Two backup batteries keep a robot's position counts while the mains are off. Design what holds them behind a service cover.

Each cell is a cylinder, 26 across and 50 long, weighing 55 g, with leads at its ends. The two lie side by side. A fitter changes them by hand every few years, without tools.

Datum: the midpoint between two M3 standoffs, which stand 74 apart along y. The holder rests on their ends. A circuit board and the window's edge leave 68 across in x, and there is 100 along y. The cover is taken off and put down on benches, so the cells must stay in place whichever way up it lies. It is dry inside, with some fine dust. We build 20 robots a year, one holder in each.

The cells must snap in and stay put, so the holder needs walls that spring. PA12 bends without cracking, and printing it from powder needs no mould for twenty pieces.

- Two troughs of 26 mm bore lie 29 mm apart, with a 3 mm wall between them. The outer walls are 1.7 mm thick.
- The walls rise 3.5 mm above the cells' centres. There the opening is 2 × √(13² − 3.5²) = 25.0 mm, so a cell pushes it about 1 mm wider as it goes in.
- The gripping walls are only 40 mm long. Fingers can reach the cell's ends.
- Low ledges, 3 mm thick, stop the cells from sliding out. The leads pass over them.
- A 16 mm wide tongue at each end has a 3.4 mm hole for the M3 screw.

The body is 58.4 mm wide, within the 68 mm allowed.

CAD program (FreeCAD, mm):

```python
"""Cell holder. Two sprung troughs, with a ledge at each end"""

import FreeCAD as App
import Part
from FreeCAD import Vector

CLEARANCE = {3: 3.4, 4: 4.5, 5: 5.5, 6: 6.6, 8: 9, 10: 11, 12: 13.5, 16: 17.5, 20: 22, 24: 25}
ALONG_Y = Vector(0, 1, 0)

CELL_D, CELL_LONG = 26, 50
HOLDER_HOLES = [Vector(0, -37, 0), Vector(0, 37, 0)]


def rod(place, d, z0, z1, axis=Vector(0, 0, 1)):
    """A cylinder along the axis, from z0 to z1 of the place."""
    return Part.makeCylinder(d / 2, z1 - z0, place + axis * z0, axis)


def block(w, h, z0, z1, r=0):
    """A rounded rectangle, extruded from z0 to z1."""
    box = Part.makeBox(w, h, z1 - z0, Vector(-w / 2, -h / 2, z0))
    if r:
        upright = [e for e in box.Edges if e.BoundBox.XLength < 0.01 and e.BoundBox.YLength < 0.01]
        box = box.makeFillet(r, upright)
    return box


HOLDER_T = 3
CELLS = [Vector(x, 0, 3 + CELL_D / 2) for x in (-14.5, 14.5)]

holder = block(16, 86, 0, HOLDER_T, 4)
holder = holder.multiFuse([
    block(58.4, 40, 0, HOLDER_T + CELL_D / 2 + 3.5),
    block(58.4, CELL_LONG + 7, 0, HOLDER_T + 6),
]).removeSplitter()

for p in CELLS:
    holder = holder.cut(rod(p, CELL_D, -CELL_LONG / 2 - 0.5, CELL_LONG / 2 + 0.5, ALONG_Y))
for p in HOLDER_HOLES:
    holder = holder.cut(rod(p, CLEARANCE[3], 0, HOLDER_T))

result = holder.removeSplitter()
Part.show(result)
```
